- The moving tread of a foot switch, found by feel with wet shoes; 300 N when held down.
- Datum with the tread pressed: floor, centre of outline; x right, y rear, z up, mm.
- Turns 4° on a 4 mm pin along x at y -35, z 10.5; the pin's head and clip bear on its sides, 77.2 apart.
- Base: 86 × 91 rim at z 4, flanks narrowing 10° ahead of y -13. Walls to z 16, set in 3.1 at the flanks and 5.5 at the ends. Posts of 8 mm to z 17 at (0, -7), (0, 13.5), (±28, -23), (±24, 13.5), (±16.5, 29).
- Two hooks, 9 wide, at x ±16, reaching y 44.7 with undersides at z 12.5, hold it when released.
- Released, a spring (12.8 inside) pushes up at (0, 13.5), z 26, and a switch lever's top lies at (-15, 11.5), z 24.9. The lever must be pushed down 3.2.
- A 4.6 cable leaves rearward at x 0, z 10.5.
- The switch's two screws stand to z 21.3, in nuts 5.5 across flats, at (-17, -27.9) and (5.2, -17.6). The lever's bracket and rivet stand to z 22.6 within x -24.5 to -4.7, y -7.3 to -1.3.

A foot of 300 N lands on a thin cover, so the cover must pass that load straight down. I mould it in ABS as a 2.5 mm shell with 1.5° of draft, and hang eight hollow pillars from the tread to meet the base's posts.

Ribs under the tread are 1.5 mm thick, 0.6 of the wall, to limit sink marks on the show face. A rounded pad of 7 mm radius pushes the switch lever and can roll on it as both turn. Ramped ribs guide the spring onto its seat.

The rear skirt has two windows, 11 mm wide and 9.6 mm high, in which the hooks travel; their sills are the upper stop. A notch clears the cable. The skirt's edge rises toward the front, because the part ahead of the pin dips when the rear lifts.

Two fields of 13 half-round ribs stand 0.65 mm proud for grip, and a 0.5 mm recess takes a label. Side cores form the windows and pin holes.

CAD program (FreeCAD, mm):

```python
"""Treadle."""

import math
import FreeCAD as App
import Part
from FreeCAD import Vector

WIDTH, LENGTH, WALL, DRAFT = 86, 91, 2.5, 1.5
WAIST_Y, TAPER = -13, 10  # the flanks narrow ahead of the waist
CORNERS = (7, 30, 12)  # radii at front, waist and rear
CREASE_Y, CREASE_Z, FRONT_Z, REAR_Z = 18.5, 30, 26, 25.5
CROWN, CREASE_R, EDGE_R = 0.9, 8, 4.5
RIBS, RIB_PITCH, RIB_R, RIB_SINK = 13, 5.4, 0.9, 0.25
RIB_FIELDS = ((12, 58), (1, 22.5))  # front and rear, measured from the crease
LABEL, LABEL_FROM = (47.5, 10.5, 0.5), 6
SOLE_Z = 1.5
RIM_Z = SOLE_Z + WALL
HINGE_Y, HINGE_Z, STROKE = -35, 10.5, 4
REST = App.Placement(Vector(0, 0, 0), App.Rotation(Vector(1, 0, 0), STROKE), Vector(0, HINGE_Y, HINGE_Z))
RELIEF = ((HINGE_Y + 15, RIM_Z), (-LENGTH / 2, RIM_Z + 1.8))  # keeps the rim clear of the base near the hinge
PIN_HOLE = 4.25
SPOT_D = 7.6
SPOT_X = 38.6
HOOK_X = (-16, 16)
HOOK_W = 9
HOOK_T = 3
HOOK_PLAY = 1
HOOK_Z = RIM_Z + 3
WEB, WEB_PITCH, WEB_Y, WEB_Z = 1.5, 30.5, (-34, -23), 18.5  # ribs under the treadle
NOSE_Y, NOSE_R = 11.5, 7  # the pressing pad; its place along the lever sets the switch's overtravel
SPRING_Y = 13.5
SPRING_Z = 26
SPRING_D = 15
SPRING_WIRE = 1.1
GUSSET_R, GUSSET_H = SPRING_D / 2 - SPRING_WIRE - 0.3, 4  # ramped ribs that centre the spring's upper end
PILLAR_D, PILLAR_WALL, PILLAR_Z = 8, 1.3, 17  # pairs that meet as the rim lands, prop the tread and spare the switch
PILLAR_Y, SIDE_PILLARS = -7, ((28, WEB_Y[1]), (24, SPRING_Y), (16.5, 29))
PILLARS = [(0, PILLAR_Y), (0, SPRING_Y), *((side * x, y) for x, y in SIDE_PILLARS for side in (-1, 1))]
SWITCH = (27.8, 15.9, 10.3)
SWITCH_AT = (-15, -14.8, 5)
SHEET = 0.8
EAR = 3.5
LEVER_T = 0.6
LEVER_EAR = 4.7
PIVOT_Z = SWITCH_AT[2] + SWITCH[2] + SHEET + EAR
CABLE_D = 4.6
CABLE_Z = 10.5
NOTCH_W = 8
X_AXIS, Z_AXIS = Vector(1, 0, 0), Vector(0, 0, 1)


def trapezoid_bar(bottom, top, low, high, length):
    """A bar along y, centred on the z axis, with a trapezoid for its section."""
    section = [(-bottom / 2, low), (bottom / 2, low), (top / 2, high), (-top / 2, high)]
    points = [Vector(x, -length / 2, z) for x, z in section]
    return Part.Face(Part.makePolygon([*points, points[0]])).extrude(Vector(0, length, 0))


def flank_corners(inset=0):
    """The corners (x, y, radius) of the pedal's right flank, set in all round."""
    x, y = WIDTH / 2 - inset, LENGTH / 2 - inset
    nose = x - (y + WAIST_Y) * math.tan(math.radians(TAPER))
    return [(*at, radius - inset) for at, radius in zip(((nose, -y), (x, WAIST_Y), (x, y)), CORNERS)]


def plan(inset=0, height=0):
    """The pedal's outline, set in likewise, and drafted at a height above the rim."""
    corners = flank_corners(inset)
    corners = corners + [(-x, y, radius) for x, y, radius in corners[::-1]]
    points = [Vector(x, y, RIM_Z + height) for x, y, _ in corners]
    lean = height * math.tan(math.radians(DRAFT))

    arcs = []
    for i, (_, _, radius) in enumerate(corners):
        point = points[i]
        back = (points[i - 1] - point).normalize()
        ahead = (points[(i + 1) % len(points)] - point).normalize()
        half = back.getAngle(ahead) / 2
        inward = (back + ahead).normalize()
        centre = point + inward * (radius / math.sin(half))
        reach = radius / math.tan(half)
        scale = (radius - lean) / radius
        start = centre + (point + back * reach - centre) * scale
        end = centre + (point + ahead * reach - centre) * scale
        arcs.append((start, centre - inward * (radius - lean), end))

    edges = []
    for i, (start, middle, end) in enumerate(arcs):
        edges.append(Part.LineSegment(arcs[i - 1][2], start).toShape())
        edges.append(Part.Arc(start, middle, end).toShape())
    return Part.Wire(edges)


def roof(drop=0):
    """The tread in side view: a crowned slope forward from the crease, and a flat one to the rear."""
    crease = Vector(0, CREASE_Y, CREASE_Z - drop)
    nose = Vector(0, -LENGTH / 2 - 1, FRONT_Z - drop)
    middle = (crease + nose) * 0.5 + Vector(0, 0, CROWN)
    front = Part.BSplineCurve()
    front.interpolate([crease, middle, nose])
    rear = Part.LineSegment(crease, Vector(0, LENGTH / 2 + 1, REAR_Z - drop))
    return front.toShape(), rear.toShape()


def side_profile(inset=0):
    """The body in side view, down to the ground, with the crease rounded."""
    front, rear = roof(inset)
    radius = CREASE_R - inset
    crease, tail = rear.Vertexes[0].Point, rear.Vertexes[-1].Point
    below = (tail - crease).normalize().cross(X_AXIS)

    # The arc's centre lies one radius below both slopes
    low, high = front.FirstParameter, front.getParameterByLength(0.1 * front.Length)
    for _ in range(40):
        at = (low + high) / 2
        centre = front.valueAt(at) + X_AXIS.cross(front.tangentAt(at)) * radius
        if (centre - crease).dot(below) < radius:
            low = at
        else:
            high = at

    nose_at = front.getParameterByLength(front.Length - 0.5)
    start, nose = front.valueAt(at), front.valueAt(nose_at)
    end = centre - below * radius
    top = centre + ((start + end) * 0.5 - centre).normalize() * radius
    outline = Part.makePolygon([nose, Vector(0, nose.y, 0), Vector(0, tail.y, 0), tail, end])
    return Part.Wire([front.Curve.toShape(at, nose_at), *outline.Edges, Part.Arc(end, top, start).toShape()])


def hood(inset=0):
    """The treadle's outer body, or that body set in all round."""
    side = Part.Face(side_profile(inset)).translated(Vector(-WIDTH, 0, 0)).extrude(Vector(2 * WIDTH, 0, 0))
    body = Part.makeLoft([plan(inset), plan(inset, CREASE_Z)], True, True).common(side).Solids[0]

    # The tread's outline, without the lines that bound the rounded crease
    edges = []
    for edge in body.Edges:
        start, end = edge.Vertexes[0].Point, edge.Vertexes[-1].Point
        if edge.BoundBox.ZMin > CREASE_Z / 2 and (
            abs(start.x + end.x) > 1 or abs(start.y - CREASE_Y) > CREASE_R
        ):
            edges.append(edge)
    return body.makeFillet(EDGE_R - inset, edges)


def grip_rib(line, start, end):
    """A half-round rib along the tread, between two distances from the crease."""
    first, last = line.getParameterByLength(start), line.getParameterByLength(end)
    path = line.Curve.toShape(first, last)
    circle = Part.makeCircle(RIB_R)
    circle.Placement = App.Placement(line.valueAt(first), App.Rotation(Z_AXIS, line.tangentAt(first)))
    rib = Part.Wire([path]).makePipeShell([Part.Wire([circle])], True, False)
    return rib.makeFillet(RIB_R - 0.1, [edge for edge in rib.Edges if len(edge.Vertexes) == 1])


def web(length):
    """A drafted rib that hangs from the tread."""
    height = CREASE_Z - WEB_Z
    foot = WEB - 2 * height / math.tan(math.radians(89.3))
    return trapezoid_bar(foot, WEB, WEB_Z, CREASE_Z, length)


def long_webs(xs, ys):
    """Ribs that run the whole way under the tread."""
    lengthwise = web(LENGTH)
    crosswise = lengthwise.rotated(Vector(0, 0, 0), Z_AXIS, 90)
    return [lengthwise.translated(Vector(x, 0, 0)) for x in xs] + [
        crosswise.translated(Vector(0, y, 0)) for y in ys
    ]


def pillar_cones(radius, top_radius):
    """A cone at each of the upper pillars."""
    return [Part.makeCone(radius, top_radius, CREASE_Z - PILLAR_Z, Vector(x, y, PILLAR_Z)) for x, y in PILLARS]


def webs():
    # What hangs under the tread: the spring's seat, deep ribs at the sides and over the switch, the upper pillars and the pressing pad
    nose_z = PIVOT_Z + LEVER_EAR + LEVER_T + NOSE_R
    lifted = REST.inverse()
    seat = lifted.multiply(App.Placement(Vector(0, SPRING_Y, SPRING_Z), App.Rotation()))
    rib = lifted.multVec(Vector(0, SPRING_Y, nose_z))
    nose = lifted.multVec(Vector(SWITCH_AT[0], NOSE_Y, nose_z))

    # The cone is turned so that its seam falls between the ribs
    ramps = Part.makeCone(PILLAR_D / 2 - 0.5, GUSSET_R, GUSSET_H, Vector(0, 0, -GUSSET_H))
    ramps = ramps.rotated(Vector(0, 0, 0), Z_AXIS, 45)
    spring_seat = Part.makeBox(2 * WIDTH, 2 * LENGTH, CREASE_Z, Vector(-WIDTH, -LENGTH, 0)).fuse(ramps)
    spring_seat.Placement = seat
    front_web = web(LENGTH / 2).translated(Vector(0, PILLAR_Y - LENGTH / 4, 0))

    pad_w = WEB + 0.2
    pad_tip = pad_w / 2 - NOSE_R / math.tan(math.radians(88))
    section = [(-pad_w / 2, 0), (pad_w / 2, 0), (pad_tip, NOSE_R), (-pad_tip, NOSE_R)]
    points = [nose + Vector(x, y, 0) for x, y in section]
    pad = Part.Face(Part.makePolygon([*points, points[0]])).revolve(nose, Vector(-1, 0, 0), 180)

    lengthwise, crosswise = long_webs([0], [rib.y])
    return (
        lengthwise.fuse(crosswise)
        .common(spring_seat)
        .multiFuse(
            [
                *long_webs((-WEB_PITCH, WEB_PITCH), WEB_Y),
                front_web,
                *pillar_cones(PILLAR_D / 2, PILLAR_D / 2 + 0.15),
            ]
        )
        .removeSplitter()
        .cut(pillar_cones(PILLAR_D / 2 - PILLAR_WALL, PILLAR_D / 2 - PILLAR_WALL - 0.15))
        .fuse(pad)
        .common(hood(WALL / 2))
    )


def cable_notch():
    # The opening in the rear skirt that passes over the cable
    height = CABLE_Z + CABLE_D / 2 + 2 - RIM_Z
    top = NOTCH_W - 2 * height / math.tan(math.radians(87))
    notch = trapezoid_bar(NOTCH_W, top, RIM_Z - 1, RIM_Z - 1 + height, 3 * WALL)
    notch = notch.translated(Vector(0, LENGTH / 2 - WALL / 2, 0))
    edges = [edge for edge in notch.Edges if edge.BoundBox.YLength > WALL and edge.BoundBox.ZMin > CABLE_Z]
    return notch.makeFillet(3, edges)


def hook_windows():
    # Two windows in the rear skirt, in which the base's hooks travel
    travel = (LENGTH / 2 - HINGE_Y) * math.sin(math.radians(STROKE))
    height = HOOK_T + travel + HOOK_PLAY
    width = HOOK_W + 2 * HOOK_PLAY
    windows = []
    for x in HOOK_X:
        window = Part.makeBox(width, 3 * WALL, height, Vector(x - width / 2, LENGTH / 2 - 2 * WALL, HOOK_Z))
        windows.append(window.makeFillet(0.5, [edge for edge in window.Edges if edge.BoundBox.YLength > WALL]))
    return windows


def below_rim():
    """All that lies under the treadle's rim."""
    section = [(LENGTH, RIM_Z), *RELIEF, (-LENGTH, RELIEF[1][1]), (-LENGTH, -LENGTH), (LENGTH, -LENGTH)]
    points = [Vector(-WIDTH, y, z) for y, z in section]
    return Part.Face(Part.makePolygon([*points, points[0]])).extrude(Vector(2 * WIDTH, 0, 0))


def label_recess():
    """The label's recess, flared all round, with its floor on the ground."""
    length, width, _ = LABEL
    flare = math.tan(math.radians(10))
    along = trapezoid_bar(length, length + 2 * flare, 0, 1, width)
    across = trapezoid_bar(width, width + 2 * flare, 0, 1, length).rotated(Vector(0, 0, 0), Z_AXIS, 90)
    corner = Part.makeCone(0, flare, 1, Vector(0, 0, 0), Z_AXIS, 90)
    corners = [
        corner.rotated(Vector(0, 0, 0), Z_AXIS, turn).translated(Vector(x * length / 2, y * width / 2, 0))
        for x, y, turn in ((1, 1, 0), (-1, 1, 90), (-1, -1, 180), (1, -1, 270))
    ]
    return along.multiFuse([across, *corners])


part = hood().cut(hood(WALL))

for line, field in zip(roof(RIB_SINK), RIB_FIELDS):
    rib = grip_rib(line, *field)
    part = part.multiFuse([rib.translated(Vector((i - (RIBS - 1) / 2) * RIB_PITCH, 0, 0)) for i in range(RIBS)])

front = roof()[0]
label_at = front.getParameterByLength(LABEL_FROM)
label_normal = front.tangentAt(label_at).cross(X_AXIS)
label = label_recess()
label.Placement = App.Placement(
    front.valueAt(label_at) - label_normal * LABEL[2], App.Rotation(Z_AXIS, label_normal)
)
part = part.cut(label).fuse(webs()).cut(cable_notch()).cut(hook_windows()).cut(below_rim())

for x in (SPOT_X, -SPOT_X - WALL):
    # The seam faces forward, where the spot face runs out of the flank
    centre = Vector(x, HINGE_Y, HINGE_Z)
    part = part.cut(Part.makeCylinder(SPOT_D / 2, WALL, centre, X_AXIS).rotated(centre, X_AXIS, 90))
part = part.cut(Part.makeCylinder(PIN_HOLE / 2, WIDTH, Vector(-WIDTH / 2, HINGE_Y, HINGE_Z), X_AXIS))

result = part
Part.show(result)
```
